A 2 mm stainless wire rod links a servo's crank to a toy's turning neck. Each end of the rod is bent down through a 2.3 mm eye in an acetal arm. The eye is 5.6 mm across outside and 2.5 mm thick. The wire's straight end stands 2.8 mm out of the eye's far face.

I need something on that end to stop it slipping back out. It should leave about 0.3 mm of play at the eye and not stick out past the wire. The eye turns about 20° each way on the wire, about once a second in play, and runs dry.

With the servo stalled, the rod carries 11 N. At the neck it meets the eye at a slant, so about 5 N of that pushes along the wire's end. There are two ends in every toy: 120,000 a year.

A plain pressed-on collar does this job. A bent or flattened wire end would have to be formed after assembly, and a clip would need a groove in 2 mm wire.

It is moulded in acetal, which has enough give for a press fit. The arm is acetal too, and dry acetal on acetal wears faster than on steel and can squeak. Here the wear is slight without grease: even at stall, 5 N on a ring of 11 mm² is under 0.5 N/mm², and it rubs at only 2 to 3 mm/s. Squeaking is to be listened for on the first samples. The collar is 4.5 mm across, so it covers the 2.3 mm hole by 1.1 mm all round and stays inside the eye's 5.6 mm outline. It is 2.5 mm long: pressed on flush with the wire's end, it leaves the 0.3 mm of play.

The bore is 1.92 mm, 0.08 mm under the wire. That is a 4 % stretch, so the grip will relax somewhat; the hold against 5 N is to be tested on aged samples. Both mouths are flared by 0.25 mm, so the wire starts easily and the cap fits either way round.

CAD program (FreeCAD, mm):

```python
"""Rod cap."""

import FreeCAD as App
import Part
from FreeCAD import Vector

ROD = 2
ROD_CAP = (4.5, 2.5)


def turned(profile):
    """A profile of (radius, height) revolved about the Z axis."""
    points = [Vector(r, 0, h) for r, h in profile]
    face = Part.Face(Part.makePolygon(points + points[:1]))
    return face.revolve(Vector(0, 0, 0), Vector(0, 0, 1), 360)


def shaft_bore(low, high, d):
    return turned([(0, low), (d / 2 + 0.25, low), (d / 2, low + 0.25), (d / 2, high - 0.25), (d / 2 + 0.25, high), (0, high)])


cap = Part.makeCylinder(ROD_CAP[0] / 2, ROD_CAP[1])
cap = cap.cut(shaft_bore(0, ROD_CAP[1], ROD - 0.08))

result = cap
Part.show(result)
```
